This is the insulating body of a hand rod that hangs an earthing clamp on a 10 kV line. Sizes run from its upper end.
- A clamp spigot, 23.7 mm across and 66 mm long, is bonded inside.
- A steel ferrule, 30 mm outside, 28 mm bore and 100 mm long, is bonded over the end, flush with the rod below it. Its bead, 6 mm wide, is rolled 0.5 mm inward at 60 mm.
- A 4 mm pin crosses everything at 12 mm.
- A rubber grip covers the lowest 120 mm.
- At least 700 mm stay clear between ferrule and grip.
- Length at most 1,100 mm, to fit a van locker.
- Pull along the rod: 150 N, which the pin alone must be able to carry.
- Rain, and a test at 45 kV. Rubber plugs will seal any cavity.
- 15,000 a year.

The rod must insulate, stay light and take a spigot, so I use pultruded glass-epoxy tube, 30 mm across with a 3 mm wall. It is a stock section, sawn to length. The 24 mm bore leaves 0.15 mm a side for glue round the spigot.

At 1,000 mm long, less 100 for the ferrule and 120 for the grip, 780 mm stay clear.

The upper 100 mm is turned to 27.8 mm, which leaves 0.1 mm of glue a side under the ferrule and keeps its outside flush. A shallow groove at 60 mm receives the bead. The wall is 1.9 mm on the seat and 1.4 mm in the groove.

If only the pin holds, it bears on 2 × 4 × 1.9 = 15 mm², so 150 N gives 10 MPa. The pin's hole is drilled with the spigot and ferrule already bonded, so all three line up. A 0.6 mm chamfer leads the spigot in.

The part in CadQuery (millimetres):

```python
"""Pole. Its lower end is at z = 0; the upper end, from which the brief measures, is at z = POLE_L."""

import cadquery as cq

POLE_D = 30
POLE_L = 1000
POLE_WALL, BORE_CHAMFER, GLUE = 3, 0.6, 0.1
POLE_BORE = POLE_D - 2 * POLE_WALL
FERRULE_L, CROSS_PIN_AT = 100, 12
FERRULE_WALL = 1
BEAD_AT, BEAD_W, BEAD_DEEP = 60, 6, 0.5
SEAT_D = POLE_D - 2 * (FERRULE_WALL + GLUE)
SPRING_PIN_D = 4


def cross_hole(z):
    """The ferrule's holes guide the drill through tube and spigot, once the three are bonded."""
    return cq.Workplane("XZ", origin=(0, 0, z)).circle(SPRING_PIN_D / 2).extrude(POLE_D, both=True)


def beaded(r, top):
    """A line at radius r down the ferrule's length, with the rolled bead."""
    z = top - BEAD_AT
    return (
        cq.Workplane("XZ")
        .moveTo(r, top)
        .lineTo(r, z + BEAD_W / 2)
        .threePointArc((r - BEAD_DEEP, z), (r, z - BEAD_W / 2))
        .lineTo(r, top - FERRULE_L)
    )


pole = (
    beaded(SEAT_D / 2, POLE_L)
    .lineTo(POLE_D / 2, POLE_L - FERRULE_L)
    .lineTo(POLE_D / 2, 0)
    .lineTo(POLE_BORE / 2, 0)
    .lineTo(POLE_BORE / 2, POLE_L - BORE_CHAMFER)
    .lineTo(POLE_BORE / 2 + BORE_CHAMFER, POLE_L)
    .close()
    .revolve(360, (0, 0, 0), (0, 1, 0))
    .cut(cross_hole(POLE_L - CROSS_PIN_AT))
)

result = pole
```
